Halfway up a robot's case, 161 x 357 mm inside, eight boxes of electronics weighing 1.3 kg need a floor, the largest 96 x 96 mm, each held by two M3 screws from below. From the middle (x left, y rear), it rests on brackets (M5 at x −60 and 66, y ±28) beside 20 x 20 posts at x −60 and 66, y 0, of which the left must come out sideways in service; 15 x 20 tubes pass at x −71, y ±64, and their clamps hang below (M4 at x −55.5, y ±57 and ±71), a tray that stands below is tied to it (M4 at x 38, y ±64), and another stands on top (M4 at x 54, y −146 and −104). A push on the handle loads one clamp sideways with up to 290 N, cables must pass up and down, and ten are needed a year.

The boxes are light, so the threads and the clamp load set the thickness. In 5 mm of 6061 an M5 thread has six turns, enough to do without nuts at the brackets. The 290 N acts almost in the plate's own plane, where it is stiff. The outline and the large openings are laser cut and the small holes drilled; only the bracket and upper tray holes are tapped.

The plate measures 150 x 324 mm, which leaves at least 4.5 mm to the case walls. The post notches are open at the edge, so the left post can be unbolted and drawn out sideways while the shelf stays. The tube notches are open too.

Four slots, 15 mm wide, let cables through in front of and behind the middle, where the largest box sits. The smaller boxes stand before and behind it, with their screws reached from below before the shelf goes in.

The part in build123d (millimetres):

```python
"""Shelf."""

import math
from build123d import *

BOTH = (1, -1)
CLEAR = {2: 2.4, 3: 3.4, 4: 4.5, 5: 5.5, 6: 6.6}
PROFILE = 20
FRAME_X = (-74, 76)
SHELF_T = 5
SHELF_Y = (-166, 158)
SHELF_SLOT_Y, SHELF_SLOT_X, SHELF_SLOT_W = 58, [(-42, 20), (48, 70)], 15
UPRIGHT_X = (-60, 66)
BRACKET_HOLE = 18
BRACKET_FEET = [(x, s * (PROFILE / 2 + BRACKET_HOLE)) for x in UPRIGHT_X for s in BOTH]
TRAY_SCREW_X = 16
TRAY_X = 22
EAR_Y = 64
FRONT_TRAY_X = 38
FRONT_TRAY_SCREW_Y = (-146, -104)
DEVICES = {  # on the shelf: middle, size, distance of the two screws, sockets on top
    "Graphics computer": ((3, 0), (96, 96, 56), 70, [(-30, -40), (-12, -40), (6, -40), (-12, 40), (30, 40)]),
    "Router": ((-30, 114), (56, 76, 32), 50, [(-18, -24), (-8, -24), (12, -4), (12, 10)]),
    "Network switch": ((40, 114), (60, 76, 26), 50, [(-18, -26), (-18, -12), (-18, 2), (0, -26), (18, 24)]),
    "Lidar interface": ((-42, -130), (56, 62, 26), 40, [(0, -12), (-16, 12), (14, 12)]),
    "Satellite receiver": ((12, -134), (42, 54, 18), 36, [(-10, -14), (8, 12)]),
    "USB hub": ((12, -86), (44, 34, 16), 20, [(-15, -8), (0, -8), (15, -8), (-10, 8), (10, 8)]),
    "Inertial unit": ((-30, -82), (26, 26, 12), 16, [(0, 0)]),
    "Audio amplifier": ((59, -79), (28, 22, 12), 12, [(-7, 0), (7, 0)]),
}
TUBE_X, TUBE_Y = -71, 64
LOWER_TUBE = (15, 20, 3, 1.3)
HOLDER_T = 16
HOLDER_MOUNT_Y = 7
HOLDER_MOUNTS = [(TUBE_X + (LOWER_TUBE[0] + HOLDER_T) / 2, a * TUBE_Y + b * HOLDER_MOUNT_Y) for a in BOTH for b in BOTH]
TUBE_CUT = (-62.5, -11, 17)  # opening round a tube: its inner edge in x, and its ends from the tube's axis


def outline(points, plane=Plane.XY):
    """A closed sketch through (u, v) or (u, v, corner radius)."""
    with BuildSketch(plane) as sketch:
        with BuildLine():
            Polyline(*[p[:2] for p in points], close=True)
        make_face()
        for u, v, radius in (p for p in points if len(p) == 3):
            fillet(sketch.vertices().sort_by_distance((u, v, 0))[0], radius)
    return sketch.sketch


def panel(us, vs, radius, plane=Plane.XY):
    """A rectangle between two pairs of limits, with round corners."""
    return outline([(us[a], vs[b], radius) for a, b in ((0, 0), (1, 0), (1, 1), (0, 1))], plane)


def round_cuts(cuts):
    """Round holes (u, v, diameter) in the open sketch."""
    for u, v, d in cuts:
        with Locations((u, v)):
            Circle(d / 2, mode=Mode.SUBTRACT)


def sized(points, d):
    return [(u, v, d) for u, v in points]


TRAY_EARS = [(TRAY_X + TRAY_SCREW_X, s * EAR_Y) for s in BOTH]
FRONT_TRAY_FEET = [(FRONT_TRAY_X + TRAY_SCREW_X, y) for y in FRONT_TRAY_SCREW_Y]
DEVICE_FEET = [(x, y + s * screws / 2) for (x, y), _, screws, _ in DEVICES.values() for s in BOTH]
SHELF_TAPS = sized(BRACKET_FEET, 5) + sized(FRONT_TRAY_FEET, 4)


def tube_notches():
    with Locations(*[(TUBE_CUT[0] - 10, s * TUBE_Y + sum(TUBE_CUT[1:]) / 2) for s in BOTH]):
        RectangleRounded(20, TUBE_CUT[2] - TUBE_CUT[1], 2, mode=Mode.SUBTRACT)


with BuildPart() as shelf:
    with BuildSketch():
        add(panel(FRAME_X, SHELF_Y, 6))
        tube_notches()
        with Locations(*[(x + math.copysign(PROFILE / 2, x), 0) for x in UPRIGHT_X]):
            Rectangle(2 * PROFILE + 0.4, PROFILE + 0.4, mode=Mode.SUBTRACT)
        for start, end in SHELF_SLOT_X:
            with Locations(*[((start + end) / 2, s * SHELF_SLOT_Y) for s in BOTH]):
                SlotOverall(end - start, SHELF_SLOT_W, mode=Mode.SUBTRACT)
        round_cuts(SHELF_TAPS + sized(HOLDER_MOUNTS + TRAY_EARS, CLEAR[4]) + sized(DEVICE_FEET, CLEAR[3]))
    extrude(amount=SHELF_T)

result = shelf.part
```
